Fixed foot of a six-axis robot arm; 300 a year. Datum: mounting face z = 0, turning axis at the origin, front toward -x.

- Plinth: four M20 bolts on a 280 mm square.
- Gearbox output, bolted down at z = 139: pilot 190 × 3, nine M12 on a 152 circle, 10 mm dowel at radius 76. Its grease leaves at x 13, y 75 and must reach a plug outside.
- The gearbox case turns: 250 across above z = 165 (its screws' heads to z = 155), 212 across above z = 143. The turret's rim turns at z = 183.
- A stop block on the turret, at radius 160 and hanging to z = 161 (its screw's head to z = 149), must be caught at the front, with 144 kN.
- Thirteen lines, a bundle 46 across, enter through a 56 mm seal in a 12 mm wall (x 172, z 54). They lie in a loop of 125 radius, then rise on the axis.
- Connector plate 182 × 123 at x = 252, twelve M5.
- Earth screw M6 in the connector box, at x 172, y -24, z 96.
- Floor plate of radius 159, its top at z = 7, four M4 on a 338 circle.
- Loads: 3 kN m overturning, 1.8 kN m twist, 23 kN m of twist when a runaway meets the stop.
- Paint mist, IP54 at the connectors.

The base needs a stiff ring under the gearbox, a hollow for the cable loop and a closed connector box. One ductile iron sand casting gives all three. Iron suits it because its mass stands still.

The body is a cone with a 10 mm wall, 171 in radius at the foot and 139 at the top. A 20 mm deck carries the gearbox. Above it, a cup clears the turning case by at least 3 mm at the side and by 1 mm below. The dowel's hole is a radial slot, so the dowel only sets the angle and doesn't fight the pilot.

Four feet, 20 mm thick, reach out to the bolts. Tipping over a corner pulls one with 3,000 / 0.396 = 7.6 kN. At 27 mm from the cone that gives about 40 MPa, with the floor plate's pocket cut away.

A runaway into the stop twists the base with 144 × 0.16 = 23 kN m, which puts 23 / (4 × 0.198) = 29 kN across each bolt. A class 8.8 bolt tightened to 125 kN holds only about 0.15 × 125 = 19 kN by friction. Bolts alone would let the base slip by up to 4 mm, their play in its 24 mm holes. So two opposite feet each have a reamed 12 mm hole in place of a jack hole, for a hardened pin. The pins take what friction leaves, about 4 × (29 - 19) / 2 = 20 kN each. That is 180 MPa of shear in the pin, and 20,000 / (12 × 20) = 83 MPa on the iron. With its bolt, such a foot carries 39 kN sideways, which bends it with about 40 MPa at the cone. The plinth is drilled and reamed through these holes once the base is bolted down. After such a blow its place, its pins and its bolts must be checked.

The box behind has its own bulkhead, so the cone can stay open below and drain. Machined faces have 3 mm of stock, the outer cast walls 1.5° of draft. The connector box's core parts at y = 0, and between straight walls it would stick in its core box. So the room's floor, roof and bulkhead lean by 1.5° from there, up to 2 mm at the sides. At the edge of the entry hole this thickens the bulkhead from 12 to 12.7 mm, which the rubber seal takes up.

CAD program (build123d, mm):

```python
"""Base."""

import math
from collections import namedtuple
from functools import cache
from build123d import *

DRAFT = 1.5
STOCK = 3
LEAD_IN = 0.8
NOTCH_W, NOTCH_L = 4, 8  # zero marks: a key drops into the two notches of a joint when it stands at its zero
PITCH = {3: 0.5, 4: 0.7, 5: 0.8, 6: 1, 8: 1.25, 10: 1.5, 12: 1.75, 16: 2}
CLEARANCE = {3: 3.4, 4: 4.5, 5: 5.5, 6: 6.6, 8: 9, 10: 11, 12: 13.5}
Reducer = namedtuple("Reducer", "od flange pcd n m body depth nose out_z out_d out_pcd out_n out_m dowel")
J1_REDUCER = Reducer(250, 18, 233, 12, 10, 210, 30, 212, 44, 190, 152, 9, 12, 10)
PILOT_L = 3  # the gearbox's output stands this deep in the base
DOWEL_SLIDE = 2  # the pilot centres the gearbox, and the dowel only clocks it, in a radial slot this much longer than wide
J1_WAY = (76, -80)
WAY_D = 7
WAY_SEAL = (12.2, 1.5)
CONE_LOW, CONE_LIP, CONE_TOP, CONE_FOOT_R, CONE_TOP_R, BASE_WALL = 4, 11, 180, 171, 139, 10  # the cone stands on an upright band
FOOT_SQUARE, FOOT_T, FOOT_TIP, FOOT_TIP_W, FOOT_ROOT_W, FOOT_BLEND = 280, 20, 218, 68, 98, 9
ANCHOR_D, JACK_D, JACK_R, JACK_SPAN = 24, 14, 194, 56
PLINTH_PIN_D = 12  # two pins take what the bolts' friction can't hold when a runaway meets the stop
BOX_FRONT, BOX_BACK, BOX_W, BOX_NECK_W, BOX_TOP = 197, 252, 188, 142, 133
HATCH_W, HATCH_LOW, HATCH_TOP = 148, 22, 114
STOP_R, STOP_W, STOP_LOW = 173, 52, 149
BULKHEAD_X, BULKHEAD_T, ENTRY_HOLE, ENTRY_FACE = 172, 12, 56, 63  # the wall that shuts the box off from the open cone
EARTH_Y, EARTH_Z, EARTH_FACE = -24, 96, (18, 44)  # on the bulkhead
DECK_T, DECK_HOLE = 20, 43  # under the J1 reducer
FLOOR_Z = 7
FLOOR_PCD = 338
FLOOR_POCKET = 18
DRAIN_Z, DRAIN_FACE = 132.5, 145  # the gearbox's low grease port, on the +y side
RIM_Z = 183
RIM_R = 173
INLET_Z = 54


def polar(r, angle):
    return r * math.cos(math.radians(angle)), r * math.sin(math.radians(angle))


def circle_of(n, pcd, start=0):
    return [polar(pcd / 2, start + 360 * k / n) for k in range(n)]


def corners_of(w, h, x=0, y=0):
    return [(x + a * w / 2, y + b * h / 2) for a, b in ((1, 1), (-1, 1), (-1, -1), (1, -1))]


def level(z=0, x=0, y=0, way=1):
    return Plane((x, y, z), x_dir=(1, 0, 0), z_dir=(0, 0, way))


def side(y=0, x=0, z=0, way=1):
    """A plane across y. Its second coordinate is -z if it looks to +y, and z if it looks to -y."""
    return Plane((x, y, z), x_dir=(1, 0, 0), z_dir=(0, way, 0))


def end(x=0, y=0, z=0, way=1):
    """A plane across x. Its first coordinate is z."""
    return Plane((x, y, z), x_dir=(0, 0, 1), z_dir=(way, 0, 0))


def outline(corners):
    """A face through corners (u, v) or (u, v, radius)."""
    area = sum(a[0] * b[1] - a[1] * b[0] for a, b in zip(corners, [*corners[1:], corners[0]]))
    with BuildSketch() as sketch:
        Polygon(*[c[:2] for c in corners[::1 if area > 0 else -1]], align=None)
        for c in corners:
            if len(c) > 2:
                fillet(sketch.vertices().sort_by_distance((*c[:2], 0))[0], c[2])
    face = sketch.face()
    return face if face.normal_at().Z > 0 else -face


def rounded(w, h, r, x=0, y=0):
    with BuildSketch() as sketch:
        with Locations((x, y)):
            if 2 * r < min(w, h):
                RectangleRounded(w, h, r)
            else:
                SlotOverall(max(w, h), min(w, h), rotation=90 * (h > w))
    return sketch.face()


def turned(profile, on=Plane.XY):
    """The profile (radius, height) revolved about the plane's normal."""
    return on * Solid.revolve(Plane.XZ * outline(profile), 360, Axis.Z)


def disc(r, low, high, on=Plane.XY):
    return Solid.make_cylinder(r, high - low, on.offset(low))


def slab(face, low, high, on=Plane.XY):
    return Solid.extrude(on.offset(low) * face, on.z_dir * (high - low))


def drafted(face, low, high, on=Plane.XY, parting=0):
    """The face lies in the parting and narrows toward low and high."""
    halves = [Solid.extrude_taper(face, (0, 0, abs(h - parting)), DRAFT) for h in (low, high) if h != parting]
    if low < parting:
        halves[0] = halves[0].mirror(Plane.XY)
    halves = [on.offset(parting) * half for half in halves]
    return halves[0].fuse(halves[1]) if len(halves) > 1 else halves[0]


def seat(d, depth, on):
    """Cutter of a bore with its lead-in, down from the plane."""
    r = d / 2
    return turned([(0, STOCK), (r + LEAD_IN, STOCK), (r + LEAD_IN, 0), (r, -LEAD_IN), (r, -depth), (0, -depth)], on)


def blend(part, feature, r, where=lambda edge: True):
    """Adds the feature to the part that is being built, with a fillet where they meet."""
    add(feature)
    fillet([e for e in part.edges(Select.NEW) if where(e)], r)


Holes = namedtuple("Holes", "on spots kind d depth pitch", defaults=(None,))


def pitch_of(holes):
    return holes.pitch or PITCH[holes.d]


def drilled(*patterns):
    cutters = []
    for h in patterns:
        profile = [(0, 0.1), (h.d / 2, 0.1), (h.d / 2, -h.depth), (0, -h.depth)]
        if h.kind != "drill":
            r, spare = ((h.d - pitch_of(h)) / 2, 2 * pitch_of(h)) if h.kind == "tap" else (h.d / 2 - 0.25 * (h.d > 13) - 0.1 * (h.d <= 13), 1)
            profile[3:] = [(r, -h.depth), (r, -h.depth - spare), (0, -h.depth - spare - 0.6 * r)]
        cutter = turned(profile)
        cutters += [cutter.moved(h.on.location * Location(spot)) for spot in h.spots]
    return cutters


def passing(holes, grip, place=Location()):
    """The clearance holes, in a piece of that thickness, for screws in these threads."""
    return Holes(Plane(place * holes.on.location).offset(grip), holes.spots, "drill", CLEARANCE[holes.d], grip + 0.1)


Mark = namedtuple("Mark", "on r angle")  # a zero mark goes down from the plane, in a rim of that radius


def notch(mark):
    return slab(Rot(0, 0, mark.angle) * rounded(3 * NOTCH_W, NOTCH_W, NOTCH_W / 2, mark.r + NOTCH_W), -NOTCH_L, 0.1, mark.on)


def output_threads(unit):
    return Holes(level(unit.out_z), circle_of(unit.out_n, unit.out_pcd, 180 / unit.out_n), "tap", unit.out_m, 2 * unit.out_m)


Slot = namedtuple("Slot", "on x width length depth")  # it goes down from the plane, and lies along its x


def dowel_slot(unit, on):
    """For the dowel in the gearbox's output; on is the gearbox's seat on the turret."""
    return Slot(on.offset(unit.out_z).reverse(), unit.out_pcd / 2, unit.dowel, unit.dowel + DOWEL_SLIDE, unit.dowel + 1)


def slotted(slot):
    return slab(rounded(slot.length, slot.width, slot.width / 2, slot.x), -slot.depth, 0.1, slot.on)


def output_seat(unit, on):
    return seat(unit.out_d, PILOT_L, on.offset(unit.out_z - PILOT_L).reverse())


J1_AT = level(RIM_Z, way=-1)  # the gearbox's seat on the turret, looking down
DECK_Z = RIM_Z - J1_REDUCER.out_z
CUP_R = J1_REDUCER.od / 2 + 3
FEET = range(45, 360, 90)
ANCHOR_HOLES = Holes(level(FOOT_T + 0.5), corners_of(FOOT_SQUARE, FOOT_SQUARE), "drill", ANCHOR_D, FOOT_T + 1)
JACK_SPOTS = [tuple(Vector(JACK_R, s * JACK_SPAN / 2).rotate(Axis.Z, a))[:2] for a in FEET for s in (-1, 1)]
JACK_HOLES = Holes(level(FOOT_T + 0.5), [spot for k, spot in enumerate(JACK_SPOTS) if k % 4 != 1], "drill", JACK_D, FOOT_T + 1)
PIN_HOLES = Holes(level(FOOT_T + 0.5), JACK_SPOTS[1::4], "ream", PLINTH_PIN_D, FOOT_T + 1)  # in two opposite feet; the plinth is reamed through them
J1_OUTPUT_HOLES = passing(output_threads(J1_REDUCER), DECK_T, J1_AT.location)
J1_DOWEL = dowel_slot(J1_REDUCER, J1_AT)
BOX_MID = (CONE_LOW + BOX_TOP) / 2
PLATE_THREADS = Holes(end(BOX_BACK, 0, BOX_MID), [(z, y) for y in (-82, 82) for z in (-50, 0, 50)] + [(z, y) for z in (-55, 55) for y in (-41, 0, 41)], "tap", 5, 10)
ENTRY_AT, EARTH_THREAD = end(BULKHEAD_X, 0, INLET_Z), Holes(end(BULKHEAD_X, EARTH_Y, EARTH_Z), [(0, 0)], "tap", 6, BULKHEAD_T + 1)
WAY_X, WAY_Y = polar(J1_WAY[0], -J1_WAY[1])
DRAIN_THREAD = Holes(side(DRAIN_FACE, WAY_X, DRAIN_Z), [(0, 0)], "tap", 8, 9, 1)
DRAIN_WAYS = [Holes(DRAIN_THREAD.on, [(0, 0)], "drill", WAY_D, DRAIN_FACE - WAY_Y + WAY_D), Holes(level(DECK_Z), [(WAY_X, WAY_Y)], "drill", WAY_D, DECK_Z - DRAIN_Z)]
BASE_MARK = Mark(level(CONE_TOP), RIM_R - 1, 180)
FLOOR_THREADS = Holes(level(FLOOR_Z, way=-1), circle_of(4, FLOOR_PCD, FEET[0]), "tap", 4, 10)


def cone_radius(z):
    return CONE_FOOT_R + (CONE_TOP_R - CONE_FOOT_R) * (z - CONE_LIP) / (CONE_TOP - CONE_LIP)


@cache
def base_hollow():
    """The two rooms that draw from the sand: under the deck, and the cup over it."""
    under, floor = DECK_Z - DECK_T - STOCK, DECK_Z + PILOT_L + STOCK
    boss = J1_REDUCER.out_pcd / 2 + 16
    return turned([(0, -10), (cone_radius(-10) - BASE_WALL, -10), (cone_radius(under + 10) - BASE_WALL, under + 10, 8), (boss + 10, under + 10, 6), (boss, under, 4),
                   (DECK_HOLE, under), (DECK_HOLE + 1.5, floor), (CUP_R, floor), (CUP_R + 1.5, CONE_TOP + 10), (0, CONE_TOP + 10)])


@cache
def base_body():
    top = CONE_TOP + STOCK
    foot = outline([(140, -FOOT_ROOT_W / 2 - 3), (FOOT_TIP, -FOOT_TIP_W / 2, 5), (FOOT_TIP, FOOT_TIP_W / 2, 5), (140, FOOT_ROOT_W / 2 + 3)])
    half = [(100, BOX_NECK_W / 2 + 3), (BOX_FRONT, BOX_NECK_W / 2 + 3, 8), (BOX_FRONT, BOX_W / 2 + 2, 8), (BOX_BACK + 2 * STOCK, BOX_W / 2 + 2)]
    with BuildPart() as box:
        add(drafted(outline(half + [(x, -y, *r) for x, y, *r in half[::-1]]), CONE_LOW, BOX_TOP, parting=CONE_LOW))
        fillet([e for e in box.faces().sort_by(Axis.Z)[-1].edges() if abs(e.center().Y) > 1], 4)
    with BuildPart() as base:
        add(turned([(0, CONE_LOW), (CONE_FOOT_R + 0.2, CONE_LOW), (CONE_FOOT_R, CONE_LIP, 3), (cone_radius(top), top), (0, top)]))
        blend(base, box.part, 8)
        with BuildPart(mode=Mode.PRIVATE) as pad:
            add(drafted(foot, CONE_LOW, FOOT_T, parting=CONE_LOW))
            fillet(pad.faces().sort_by(Axis.Z)[-1].edges(), 2)
        for angle in FEET:
            blend(base, Rot(0, 0, angle) * pad.part, FOOT_BLEND)
        with PolarLocations(0, 4, FEET[0]):
            add(drafted(foot, -2 * STOCK, CONE_LOW, parting=CONE_LOW))
        blend(base, drafted(rounded(60, STOP_W + 1, 3, 30 - STOP_R), STOP_LOW, top, parting=STOP_LOW), 4)
    return base.part


@cache
def base_room():
    """The connector box, and the way through its bulkhead into the cone. The core parts at y = 0 and narrows toward both sides."""
    mid, h, lean = (HATCH_LOW + HATCH_TOP) / 2, HATCH_TOP - HATCH_LOW, math.tan(math.radians(DRAFT))

    def across(high, wide):
        """The room's section, seen along x."""
        low, top, v = mid - high / 2, mid + high / 2, wide / 2
        return outline([(low, 0), (low + v * lean, v, 10), (top - v * lean, v, 10), (top, 0), (top - v * lean, -v, 10), (low + v * lean, -v, 10)])

    def wall(first, last):
        """A wall across the room, thinnest at y = 0."""
        v = BOX_W / 2
        return slab(outline([(first, 0), (first - v * lean, -v), (last + v * lean, -v), (last, 0), (last + v * lean, v), (first - v * lean, v)]), 0, BOX_TOP)

    with BuildPart() as room:
        add(slab(across(h + 2, HATCH_W), BOX_FRONT, BOX_BACK + 60, end()))
        add(wall(BULKHEAD_X, BOX_FRONT + BASE_WALL + 3), mode=Mode.SUBTRACT)
        add(slab(across(h, BOX_NECK_W - 2 * BASE_WALL), 100, BOX_FRONT + 20, end()))
        add(wall(BULKHEAD_X - BULKHEAD_T, BULKHEAD_X + STOCK), mode=Mode.SUBTRACT)
        add(disc(ENTRY_HOLE / 2 - STOCK, -BULKHEAD_T - 1, STOCK + 1, ENTRY_AT))
    return room.part


def floor_tabs(w):
    """Two bars across the cone, with round ends about the floor's screws."""
    return [Rot(0, 0, angle) * rounded(FLOOR_PCD + w, w, w / 2) for angle in FEET[:2]]


with BuildPart() as base:
    add(base_body())
    add([base_hollow(), base_room()], mode=Mode.SUBTRACT)
    split(bisect_by=level(0))
    split(bisect_by=level(CONE_TOP), keep=Keep.BOTTOM)
    split(bisect_by=end(BOX_BACK), keep=Keep.BOTTOM)
    add([disc(CUP_R - 1, DECK_Z + PILOT_L, CONE_TOP), disc(CUP_R - 25, 0, DECK_Z - DECK_T)], mode=Mode.SUBTRACT)
    add([output_seat(J1_REDUCER, J1_AT), slotted(J1_DOWEL)], mode=Mode.SUBTRACT)
    add([disc(ENTRY_FACE / 2, 0, STOCK + 1, ENTRY_AT), disc(ENTRY_HOLE / 2, -BULKHEAD_T - 1, 0, ENTRY_AT)], mode=Mode.SUBTRACT)
    add(slab(rounded(EARTH_FACE[0], sum(EARTH_FACE), EARTH_FACE[0] / 2, 0, -EARTH_FACE[1] / 2), 0, STOCK + 1, EARTH_THREAD.on), mode=Mode.SUBTRACT)
    add([disc(9, 0, 8, DRAIN_THREAD.on), disc(WAY_SEAL[0] / 2, -WAY_SEAL[1], 1, level(DECK_Z, WAY_X, WAY_Y)), notch(BASE_MARK)], mode=Mode.SUBTRACT)
    add([slab(bar, 0, FLOOR_Z) for bar in floor_tabs(FLOOR_POCKET)], mode=Mode.SUBTRACT)
    add(drilled(ANCHOR_HOLES, JACK_HOLES, PIN_HOLES, J1_OUTPUT_HOLES, PLATE_THREADS, EARTH_THREAD, DRAIN_THREAD, FLOOR_THREADS), mode=Mode.SUBTRACT)
    add(drilled(*DRAIN_WAYS), mode=Mode.SUBTRACT)

result = base.part
```
